- Job: close the drain outlet of an autoclave's steam generator, at the back of the cabinet. Users take it off by hand to drain the generator once it is cold.
- Outlet: stainless, with a G3/8 male thread from 9 to 19 mm out from the panel and a flat end at 19 mm. A hexagon, 22 mm across flats, fills the first 6 mm and must stay clear.
- Seal: a silicone disc, 15.38 mm across and 5 mm thick, has to stay in the cap when it comes off. It is squeezed by 1 mm.
- Pressure: up to 2.7 bar, pushing with 0.27 × π × 7.3² = 45 N. The water behind it can reach 141 °C.
- If someone opens it under pressure, it must leak well before it lets go.
- Hand torque: 0.5 N m, no tools.
- Quantity: 300 a year.

The cap is turned from PVDF, which holds its shape to about 150 °C. That is a small margin over 141 °C, but few plastics that machine this easily have any. Plastic also stays cooler to the fingers than steel and cannot gall on the stainless thread.

The outside is 25 mm across, so 0.5 N m takes a 20 N push from finger and thumb each. The wall round the thread is 4 mm, and 3.7 mm under the knurl.

A smooth outside would be too slippery for that push. Wet fingers grip PVDF with a friction of about 0.3, so they would have to pinch with 20 / 0.3 = 67 N, which is more than many users can. So the outside has a straight cut knurl of 1 mm pitch, 0.5 mm deep. Its flanks stand at 45°, where a friction of 0.3 holds a push of (1 + 0.3) / (1 − 0.3) = 1.9 times the pinch. Even if only a third of the pinch bears on them, the grip is 1.9 / 3 + 0.3 × 2 / 3 = 0.83, and a pinch of 20 / 0.83 = 24 N is enough.

The thread is 10 mm deep. Behind it a 15.3 mm recess, 3 mm deep, grips the slightly larger seal and leaves 2 mm of it standing out. With the seal squeezed by 1 mm, the skirt ends 4 mm short of the hexagon.

About six turns are then engaged. The seal lifts after 1 mm, three quarters of a turn, with five turns still holding.

How far the 4 mm roof creeps when hot, under seal and pressure together, is to be tested.

The part in build123d (millimetres):

```python
"""Drain cap, its open end on z = 0 and its roof up.

Screwed home, z = 0 lies 10 mm out from the panel, and z points away from the panel.
"""

from math import radians, sin, tan
from build123d import *

G38 = (16.66, 1.337)
KNURLS, KNURL_DEPTH = 78, 0.5  # straight 90 degree grooves, 1 mm apart round the outside


def rounded(points, closed=False):
    """A wire through (corner, radius) pairs."""
    runs = []
    for k, (b, r) in enumerate(points):
        if not r:
            runs.append([b])
            continue
        u, v = (points[k - 1][0] - b).normalized(), (points[(k + 1) % len(points)][0] - b).normalized()
        half = radians(u.get_angle(v)) / 2
        runs.append([b + u * r / tan(half), b + (u + v).normalized() * r * (1 / sin(half) - 1), b + v * r / tan(half)])
    edges = []
    for run, after in zip(runs, runs[1:] + runs[:closed]):
        edges += [Edge.make_three_point_arc(*run)] if len(run) > 1 else []
        edges.append(Edge.make_line(run[-1], after[0]))
    return Wire(edges)


def outline(points):
    """A face inside corners (x, y) or (x, y, radius)."""
    face = Face(rounded([(Vector(p[:2]), sum(p[2:])) for p in points], True))
    return face if face.normal_at().Z > 0 else outline(points[::-1])


points = [(G38[0] / 2, 0), (12.5, 0), (12.5, 16), (11.5, 17), (0, 17), (0, 13), (7.65, 13), (7.65, 10), (G38[0] / 2, 10)]

with BuildPart() as p:
    with BuildSketch(Plane.XZ):
        add(outline(points))
    revolve()
    with BuildSketch():
        with PolarLocations(12.5, KNURLS, 180 / KNURLS):
            RegularPolygon(KNURL_DEPTH, 4)  # a square whose inner corner cuts the groove
    extrude(amount=17, mode=Mode.SUBTRACT)

result = p.part
```
